A field robot's battery is raised into its bay from below, and its socket boss passes up through the deck into a dry electronics cabinet; this part keeps spray and mud from following it. Taking the middle of the battery's flat top as datum, the boss is 68 × 40 mm with 5 mm corners and stands 15 mm high, the deck's underside lies 7 mm up, and the hole in the deck is 74 × 46 mm with 8 mm corners. The joint must close as the battery is screwed up, stand vibration and outdoor temperatures, and come apart with the battery; 50 are needed a year.

The gap is 7 mm, but its real height depends on a welded chassis, so the seal has to be soft and thick. I use closed-cell EPDM foam, 10 mm thick. It is squeezed by 3 mm, or 30%, which leaves room for a gap that comes out larger or smaller.

The ring is 104 × 76 mm outside and 76 × 48 mm inside. Its opening is 4 mm clear of the boss all round, so the foam can bulge inward, and 1 mm larger all round than the deck's hole, so the full 14 mm width bears on metal. The corners follow the boss, which keeps that width constant.

Self-adhesive backing holds the ring on the battery while it is lifted. It is cut flat from sheet, without a tool of its own.

The part in FreeCAD (millimetres):

```python
"""Battery gasket."""

import FreeCAD as App
import Part
from FreeCAD import Vector

BATTERY_BOSS = (34, 20, 15)
BATTERY_GASKET = 10


def oblong(u0, u1, v0, v1, radius):
    up = Vector(0, 0, 1)
    a0, a1 = u0 + radius, u1 - radius
    b0, b1 = v0 + radius, v1 - radius
    return Part.Face(Part.Wire([
        Part.makeLine(Vector(a0, v0, 0), Vector(a1, v0, 0)),
        Part.makeCircle(radius, Vector(a1, b0, 0), up, 270, 360),
        Part.makeLine(Vector(u1, b0, 0), Vector(u1, b1, 0)),
        Part.makeCircle(radius, Vector(a1, b1, 0), up, 0, 90),
        Part.makeLine(Vector(a1, v1, 0), Vector(a0, v1, 0)),
        Part.makeCircle(radius, Vector(a0, b1, 0), up, 90, 180),
        Part.makeLine(Vector(u0, b1, 0), Vector(u0, b0, 0)),
        Part.makeCircle(radius, Vector(a0, b0, 0), up, 180, 270),
    ]))


def round_boss(margin):
    """The outline of the battery's socket boss, with a margin."""
    w, h = (half + margin for half in BATTERY_BOSS[:2])
    return oblong(-w, w, -h, h, 5 + margin)


height = Vector(0, 0, BATTERY_GASKET)
gasket = round_boss(18).extrude(height)
gasket = gasket.cut(round_boss(4).extrude(height))

result = gasket
Part.show(result)
```
